Where a camera mast's folded channel is bolted over the top of a square tube, a side load makes the tube's end push the channel's thin side outward. Design a brace that stops this.

The channel is 44.6 mm wide outside and 42.3 mm deep, in 2 mm steel, open at the front. The tube inside ends 18 mm above an M6 cross bolt. That bolt passes 22.3 mm in front of the channel's back, and should hold your part too. The next bolt lies 57 mm lower. The channel's front edges must stay free for a cable.

A 50 N side load at the masthead, about 980 mm above, becomes roughly 500 N at the tube's end. It stays outdoors and gets knocked by branches. One per vehicle, 200 a year.

Two stiff cheeks outside the channel, tied together behind it, keep its sides from spreading. At 200 a year a block sawn from aluminium bar, slotted and drilled, needs no tool of its own and no welding.

- **Slot 45.2 mm wide.** It slips over the channel with 0.3 mm a side, so the sides are backed before they can spread far.
- **Slot 32 mm deep.** The cheeks reach past the bolt by 9.7 mm and leave the front 10 mm of the channel free for the cable.
- **Height 46 mm.** Centred on the bolt, the block reaches 23 mm up, so it covers the tube's end at 18, where the push comes. It stays well clear of the bolt below.
- **Cheeks 3.9 mm thick,** from an overall width of 53.

The M6 bolt passes through a 6.6 mm hole in both cheeks and ties their free ends. Behind the channel the block is 15 mm thick.

CAD program (FreeCAD, mm):

```python
"""Mast collar. A block round the mast's back. The slot opens toward +z, the mast's front, and runs along y, the mast's length. The origin lies midway between the cheeks' front ends, 9.7 mm ahead of the bolt's axis."""

import FreeCAD as App
import Part
from FreeCAD import Vector

MAST_W = 40
MAST_T = 2
MAST_PLAY = 0.3
COLLAR = (53, 46, 15, 32)  # wide, high, standing proud, slot depth
X = Vector(1, 0, 0)

LOWER_MAST_W = MAST_W + 2 * (MAST_T + MAST_PLAY)
COLLAR_SLOT = LOWER_MAST_W + 2 * MAST_PLAY

depth = COLLAR[2] + COLLAR[3]
collar = Part.makeBox(COLLAR[0], COLLAR[1], depth, Vector(-COLLAR[0] / 2, -COLLAR[1] / 2, -depth))
slot = Part.makeBox(COLLAR_SLOT, COLLAR[1], COLLAR[3], Vector(-COLLAR_SLOT / 2, -COLLAR[1] / 2, -COLLAR[3]))
hole = Part.makeCylinder(6.6 / 2, 60, Vector(-30, 0, LOWER_MAST_W / 2 - COLLAR[3]), X)
collar = collar.cut(slot).cut(hole)

result = collar
Part.show(result)
```
